This part holds a small quadcopter's motor and rotor shaft at a true gear distance and passes 0.92 N of lift and 1.3 N of tooth force to the arm. From the rotor axis at ground level, the arm's ring tapers from 31.4 mm bore at z 35.5 to 31.1 at z 20; three 3.44 mm cups, z 21.8 to 23.1, lie at radius 12.2 and 0, 120 and 240°, with 1.7 mm screws rising through them to z 25.8, and two more at (10, ±5.8) clamp a guard's tongues, top face z 27.5, and end at z 31.8. The 2 mm shaft has two bushes, 4 mm across with 5 mm flanges seated at z 23.5 and 36.6; the 8.5 x 20 mm motor starts at z 18.5 and x −9.9, needs centres of 9.85 to 10.05 mm and sheds up to 6.7 W; a light board hangs at z 23.5 from a 1.4 mm screw at radius 12.2, 60°, blades sweep above z 43, and 240,000 are needed yearly.

Gear distance and motor heat decide this part. I mould it in nylon with 30 % glass, which is stiffer and creeps less when warm than plain nylon.

The motor sits in a closed sleeve, whose walls taper from 1.3 mm at the roof to 0.8 mm at the mouth. Two ribs at ±35° on the shaft's side locate the can, and a third opposite presses it there with about 0.1 mm of interference. Webs from the bearing tube, which taper from 1.3 mm at the roof to 1.0 mm at their lower end, back the two locating ribs. The ribs set 9.98 mm between centres and give about 0.04 mm under the can, which leaves 9.94 mm. Moulding can shift this by about 0.05 mm either way, to 9.89 or 9.99 mm, and the gears allow 9.85 to 10.05. With the circle of all three ribs 0.08 mm nearer the shaft, only 9.86 mm would be left, so some housings would fall up to 0.04 mm short and their gears could bind. The sleeve is wider than the can, so an air way of about 2.4 mm runs down each side, fed by two inlets in the roof.

A 1.1 mm bell with twelve slots covers the drive and ends at z 41, 2.3 mm under the blades. Three 3.5 mm pegs press into the cups by 0.06 mm and take the screws. The bushes press into 3.96 mm seats. The slots run out through the bell's side, whose inner face leans 3.5°, so they need no slides. The two webs behind the locating ribs run up to the roof. If they stopped with the bearing tube at z 36.1, above each would be a pocket up to 0.4 mm wide, between shaft well and sleeve, from which the core couldn't draw.

CAD program (CadQuery, mm):

```python
"""Motor housing."""

import math
import cadquery as cq

DRAFT = 0.6
SHUT_OFF = 3.5                  # the lean of an edge at which one half of a mould shuts on the other
SEAM_Z = 20
WALL = 1.2
SHELL = 1.1
PILOT_D = 1.35
BOSS_D = 3.6
FINE_PILOT_D = 1.1
COVER_SCREW_R, COVER_SCREW_ANGLES = 12.2, (0, 120, 240)
GUARD_SCREWS = [(10, 5.8), (10, -5.8)]
LUG_T = 1.8
PEG_D = 3.5
CUP_H = 1.3
TONGUE_Z = 26
TONGUE_T = 1.5
BELL_R, BELL_LOW_Z, BELL_TOP_Z, BELL_ROUND = 15.5, 33.5, 41, 2.2
BELL_SLOTS, BELL_SLOT_W, BELL_SLOT_R, BELL_SILL_Z = 12, 1.5, 12.2, 36.2
BELL_HOLES, BELL_HOLE_D, BELL_ARCH_W, BELL_ARCH_Z = 6, 2.5, 1.3, 39.5
INLET_R, INLET_ANGLE, INLET = 9.6, 149, (3.8, 2)
DISH_R, SHAFT_WELL_R = 6.6, 4
MODULE = 0.3
PINION_TEETH = 11
GEAR_TEETH = 55
MOTOR_X = -MODULE * (PINION_TEETH + GEAR_TEETH) / 2       # the seat gives 0.04 under the can; the mesh runs from 9.85 to 10.05 between centres
MOTOR_D = 8.5
MOTOR_L = 20
MOTOR_Z = 18.5
MOTOR_SEAT_Z, CHIMNEY_W, CHIMNEY_WALL, CHIMNEY_ANGLE = 23.5, 9, 1.1, 13        # a closed sleeve, with a way for air and leads on each side of the can
DATUM_ANGLE, MOTOR_RIB_W = 35, 1.2               # two ribs on the shaft's side set the gear centres; a third presses the can against them
DATUM_WEB_ANGLE = 32                             # a web from the bearing tube backs each of the two
MOTOR_TIGHT, SEAT_SHIFT = 0.1, -0.02             # the ribs' circle lies a little away from the shaft, which leaves 9.94 between centres with the can pressed in
BUSH_D = 4
BUSH_L = 2.4
BUSH_TIGHT = 0.04
TUBE_D, TUBE_LOW_Z, TUBE_TOP_Z = 6.2, 23.5, 36.6
LED_SCREW_ANGLE = 60


def polar(r, angle):
    return (r * math.cos(math.radians(angle)), r * math.sin(math.radians(angle)))


def leaning(height):
    """How far a shut-off's edge leans over that height."""
    return height * math.tan(math.radians(SHUT_OFF))


def band(a, b, width):
    """A strip of that width along a line."""
    middle = ((a[0] + b[0]) / 2, (a[1] + b[1]) / 2)
    angle = math.degrees(math.atan2(b[1] - a[1], b[0] - a[0]))
    return cq.Sketch().push([middle]).rect(math.dist(a, b), width, angle=angle)


def oblong(at, length, width, angle=0):
    return cq.Sketch().push([at]).slot(length - width, width, angle=angle)


def arc_slot(radius, angle, half, width):
    start, end = angle - half, angle + half
    return (
        cq.Sketch()
        .arc((0.0, 0.0), radius + width / 2, start, 2 * half)
        .arc(polar(radius, end), width / 2, end, 180)
        .arc((0.0, 0.0), radius - width / 2, end, -2 * half)
        .arc(polar(radius, start), width / 2, start + 180, 180)
        .assemble()
    )


def pad(sketch, z0, z1, draft=DRAFT):
    """Extrudes a sketch from z0 to z1, up or down, narrowing by the draft."""
    return cq.Workplane("XY", origin=(0, 0, z0)).placeSketch(sketch).extrude(z1 - z0, taper=draft)


def arc_pad(radius, angle, half, width, z0, z1, draft=DRAFT):
    """A curved slot, width across at z0 and narrowing toward z1."""
    small = width - 2 * abs(z1 - z0) * math.tan(math.radians(draft))
    return (
        cq.Workplane("XY", origin=(0, 0, z0))
        .placeSketch(
            arc_slot(radius, angle, half, width),
            arc_slot(radius, angle, half, small).moved(cq.Location((0, 0, z1 - z0))),
        )
        .loft(ruled=True)
    )


def posts(places, d, z0, z1, draft=DRAFT):
    """Round bosses or holes, d across at z0 and narrowing toward z1."""
    height, way = abs(z1 - z0), cq.Vector(0, 0, 1 if z1 > z0 else -1)
    if draft:
        small = d - 2 * height * math.tan(math.radians(draft))
        post = cq.Solid.makeCone(d / 2, small / 2, height, cq.Vector(0, 0, 0), way)
    else:
        post = cq.Solid.makeCylinder(d / 2, height, cq.Vector(0, 0, 0), way)
    return cq.Workplane(obj=cq.Compound.makeCompound([post.moved(cq.Location((x, y, z0))) for x, y in places]))


def lead_in(places, d, z, way, size=0.3):
    """Chamfers the mouth of a bore that runs from z upward (1) or downward (-1)."""
    return posts(places, d + 2 * size, z, z + way * (size + 0.1), 45)


def pilots(places, z, depth, d):
    """Holes for thread-forming screws, upward from z, or downward if depth is negative."""
    return posts(places, d, z, z + depth).union(lead_in(places, d, z, math.copysign(1, depth), 0.2))


def turned(points):
    """Revolves an outline in (radius, z) about the upright axis."""
    return cq.Workplane("XZ").polyline(points).close().revolve(360, (0, 0, 0), (0, 1, 0))


COVER_SCREWS = [polar(COVER_SCREW_R, a) for a in COVER_SCREW_ANGLES]
LED_SCREW = [polar(COVER_SCREW_R, LED_SCREW_ANGLE)]
CUP_Z = SEAM_Z + LUG_T + CUP_H


def bell_body(inset=0):
    """The housing's dome."""
    low, top = BELL_LOW_Z - bool(inset), BELL_TOP_Z - inset
    lean = leaning(top - low) if inset else 0.35
    bell = turned([(0, low), (BELL_R - inset, low), (BELL_R - lean - inset, top), (DISH_R + inset * 0.3, top),
                   (SHAFT_WELL_R + inset, top - 1.5 + inset * 0.4), (SHAFT_WELL_R - 0.1 + inset, TUBE_TOP_Z - inset), (0, TUBE_TOP_Z - inset)])
    return bell.faces(">Z").edges(cq.selectors.RadiusNthSelector(-1)).fillet(BELL_ROUND - inset)


def bell_slots():
    """Slots, joined in pairs by arches, and two inlets over the motor's air ways."""
    slots = cq.Workplane("XY")
    for k in range(BELL_SLOTS):
        angle = (k + 0.5) * 360 / BELL_SLOTS
        slots = slots.add(pad(oblong(polar(BELL_SLOT_R + 3, angle), 6, BELL_SLOT_W, angle), BELL_TOP_Z + 0.5, BELL_SILL_Z))
    slots = slots.combine()
    for k in range(BELL_HOLES):
        slots = slots.union(arc_pad(BELL_SLOT_R + BELL_SLOT_W / 2 + 0.1, (k + 0.5) * 360 / BELL_HOLES, 180 / BELL_SLOTS - 1, BELL_ARCH_W, BELL_TOP_Z + 0.5, BELL_ARCH_Z, 2))
    for angle in (INLET_ANGLE, -INLET_ANGLE):
        slots = slots.union(pad(oblong(polar(INLET_R, angle), *INLET, angle), BELL_TOP_Z + 0.5, BELL_ARCH_Z, 2))
    return slots


def motor_room():
    """The inside of the motor's sleeve, less its three ribs."""
    ceiling, seat = BELL_TOP_Z - SHELL, [(MOTOR_X + SEAT_SHIFT, 0)]
    room = arc_pad(-MOTOR_X, 180, CHIMNEY_ANGLE, CHIMNEY_W, MOTOR_SEAT_Z, ceiling + 0.6)
    for angle in (DATUM_ANGLE, -DATUM_ANGLE, 180):
        x, y = polar(MOTOR_D, angle)
        room = room.cut(pad(band((MOTOR_X + 0.39 * x, 0.39 * y), (MOTOR_X + x, y), MOTOR_RIB_W), ceiling + 1, MOTOR_SEAT_Z - 0.1))
    return (
        room
        .union(posts(seat, MOTOR_D - MOTOR_TIGHT, MOTOR_SEAT_Z, MOTOR_Z + MOTOR_L, 0))
        .union(posts(seat, MOTOR_D + 0.25, MOTOR_SEAT_Z, MOTOR_SEAT_Z + 1, 15))
    )


ceiling, pitch, peg_z = BELL_TOP_Z - SHELL, 360 / BELL_HOLES, CUP_Z + 0.2
inside = (
    posts([(0, 0)], TUBE_D + 0.2, TUBE_TOP_Z - 0.5, TUBE_LOW_Z)
    .union(arc_pad(-MOTOR_X, 180, CHIMNEY_ANGLE, CHIMNEY_W + 2 * CHIMNEY_WALL, ceiling + 0.5, MOTOR_SEAT_Z, 1))
)
for angle in (DATUM_WEB_ANGLE, -DATUM_WEB_ANGLE):                 # up to the roof, so that no pocket above them traps the core
    inside = inside.union(pad(band((0, 0), polar(MOTOR_X, angle), WALL + 0.1), ceiling + 0.5, TUBE_LOW_Z + 0.5))
inside = (
    inside
    .union(posts(COVER_SCREWS, BOSS_D + 0.6, ceiling + 0.5, peg_z))
    .union(posts(COVER_SCREWS, PEG_D, peg_z, SEAM_Z + LUG_T, 0))
    .union(posts(LED_SCREW, BOSS_D + 0.6, ceiling + 0.5, TUBE_LOW_Z, 2))
    .union(posts(GUARD_SCREWS, BOSS_D + 0.1, ceiling + 0.5, TONGUE_Z + TONGUE_T))
)
for angle in (*COVER_SCREW_ANGLES, LED_SCREW_ANGLE):              # webs from the bosses to the skirt
    inside = inside.union(pad(band(polar(COVER_SCREW_R, angle), polar(BELL_R - SHELL / 2, angle), 2.6), ceiling + 0.5, BELL_LOW_Z + 0.3))
inside = inside.cut(motor_room()).intersect(
    turned([(0, SEAM_Z), (BELL_R - 0.25, SEAM_Z), (BELL_R - 0.1, BELL_LOW_Z + 1), (BELL_R - 0.6, ceiling - 0.8), (BELL_R - 1.8, ceiling + 0.3), (DISH_R + 0.2, ceiling + 0.3),
            (SHAFT_WELL_R + 0.5, ceiling - 1), (SHAFT_WELL_R + 0.5, TUBE_TOP_Z - 0.6), (0, TUBE_TOP_Z - 0.6)])
)

housing = (
    bell_body()
    .cut(bell_body(SHELL))
    .cut(posts([(MOTOR_X, 0)], MOTOR_D + 0.3, BELL_LOW_Z, MOTOR_Z + MOTOR_L))      # room for the can in the skirt
    .union(inside)
    .cut(bell_slots())
    .cut(posts([polar(COVER_SCREW_R, k * pitch) for k in range(BELL_HOLES)], BELL_HOLE_D, BELL_TOP_Z, ceiling - 0.1, 0))
    .cut(posts(COVER_SCREWS + LED_SCREW, BELL_HOLE_D, ceiling, BELL_LOW_Z - 3, 2))
)
# seats of the bushes, and the screws' pilots
housing = housing.cut(posts([(0, 0)], BUSH_D - 0.8, TUBE_LOW_Z, TUBE_TOP_Z))
for z, way in ((TUBE_LOW_Z, 1), (TUBE_TOP_Z, -1)):
    housing = (
        housing
        .cut(posts([(0, 0)], BUSH_D - BUSH_TIGHT, z, z + way * (BUSH_L + 0.2), 0))
        .cut(lead_in([(0, 0)], BUSH_D - BUSH_TIGHT, z, way, 0.2))
    )
housing = (
    housing
    .cut(pilots(COVER_SCREWS, SEAM_Z + LUG_T, 6, PILOT_D + 0.1))
    .cut(pilots(GUARD_SCREWS, TONGUE_Z + TONGUE_T, 6, PILOT_D + 0.1))
    .cut(pilots(LED_SCREW, TUBE_LOW_Z, 5.5, FINE_PILOT_D + 0.1))
)

result = housing
```
